Fingers, clothing and dirt must be kept off the upper run of a stair climber's left track. The track runs between two upright steel plates. The outer plate carries three M5 threads in a level row at 0, 275 and 550 mm, counted forward from the rearmost, which is our datum. Both plates end 36 mm above the threads, and the inner plate's far face lies 60 mm inboard of the outer plate's outside. The track's lugs rise to 23 mm above the threads. The gap is to be covered from 20 mm behind the datum to 590 mm ahead of it, while a frame tube crosses 47 mm above the threads at the rear. It must come off for service and survive knocks and wet floors. 300 a year.

One bend is enough: a skirt is screwed to the outer plate, and a flange reaches over the track to the inner plate. Laser-cut 1 mm DC01 sheet is stiff enough once bent, and it needs no tool at 300 a year. Paint protects it.

The flange's top lies 39 mm above the threads. That leaves 2 mm over the plates' edges and 8 mm under the crossing tube. It reaches 61 mm in from the skirt's outer face, just to the far face of the inner plate.

The skirt runs from 33 mm behind the datum to 617 mm ahead of it, and goes 9 mm below the screws. Three 5.5 mm clearance holes take up the scatter of bending and coating. The lower corners are rounded, since hands and trouser legs pass there.

The part in build123d (millimetres):

```python
"""Long cover left.

x runs forward and y up; the datum, the rearmost thread, lies at (159, 127).
It is drawn as the right cover and mirrored, so that z runs inboard from the outer plate's outside.
"""

import math
from build123d import *

UP = (Align.CENTER, Align.CENTER, Align.MIN)
CLEAR = {2: 2.4, 3: 3.4, 4: 4.5, 5: 5.5, 6: 6.6, 8: 9, 10: 10.5}  # ISO 273


def outline(*corners):
    """A flat face through corners (x, y) or (x, y, radius)."""
    corners = [(*c, 0)[:3] for c in corners]
    face = Face(Wire.make_polygon([c[:2] for c in corners]))
    for x, y, r in corners:
        if r:
            face = face.fillet_2d(r, [face.vertices().sort_by_distance((x, y, 0))[0]])
    return face if face.normal_at().Z > 0 else -face


def bore(d, at, way, depth):
    with Locations(Plane(origin=at, z_dir=way)):
        Cylinder(d / 2, depth, align=UP, mode=Mode.SUBTRACT)


def sheet(plane, t, *corners):
    """A flat of a sheet-metal piece."""
    extrude(plane * outline(*corners), amount=t, dir=plane.z_dir)


def fold(plane, a, b, t, angle):
    """A bend (inside radius t) on the edge a-b of a flat that lies to its right; a positive angle folds up.
    Gives the plane of the next flat: x along the edge from a, y away from the bend."""
    a, b, n = plane.from_local_coords(Vector(a)), plane.from_local_coords(Vector(b)), plane.z_dir
    along, centre = (b - a).normalized(), a + n * (2 * t if angle > 0 else -t)
    revolve(Face(Wire.make_polygon([a, b, b + n * t, a + n * t])), Axis(centre, along * math.copysign(1, angle)), abs(angle))
    hinge = Axis((0, 0, 0), along)
    return Plane(origin=centre + (a - centre).rotate(hinge, angle), x_dir=along, z_dir=n.rotate(hinge, angle))


def flange(plane, a, b, t, angle, length, r=0):
    """A bend with a plain flat beyond it."""
    face, width = fold(plane, a, b, t, angle), (Vector(b) - Vector(a)).length
    sheet(face, t, (0, 0), (width, 0), (width, length, r), (0, length, r))
    return face


def pierce(plane, d, *points):
    for p in points:
        bore(d, plane.from_local_coords(Vector(p)) - plane.z_dir * 0.5, plane.z_dir, 4)


INNER_Y = 105
OUTER_Y = 163
OUTER_T = 2
SKIN_Y = OUTER_Y + OUTER_T
COVER_T = 1
LONG_COVER_SCREWS = [(159 + 275 * k, 127) for k in range(3)]
COVER_TOP = 166


def make_long_cover_right():
    edge = COVER_TOP - 2 * COVER_T
    with BuildPart() as cover:
        sheet(Plane.XY, COVER_T, (126, edge), (770, edge), (776, 146, 3), (722, 118, 10), (140, 118, 12), (126, 132, 12))
        flange(Plane.XY, (126, edge), (770, edge), COVER_T, -90, SKIN_Y - INNER_Y - COVER_T, 2)
        pierce(Plane.XY, CLEAR[5], *LONG_COVER_SCREWS)
    return cover.part


result = mirror(make_long_cover_right(), about=Plane.XY)
```
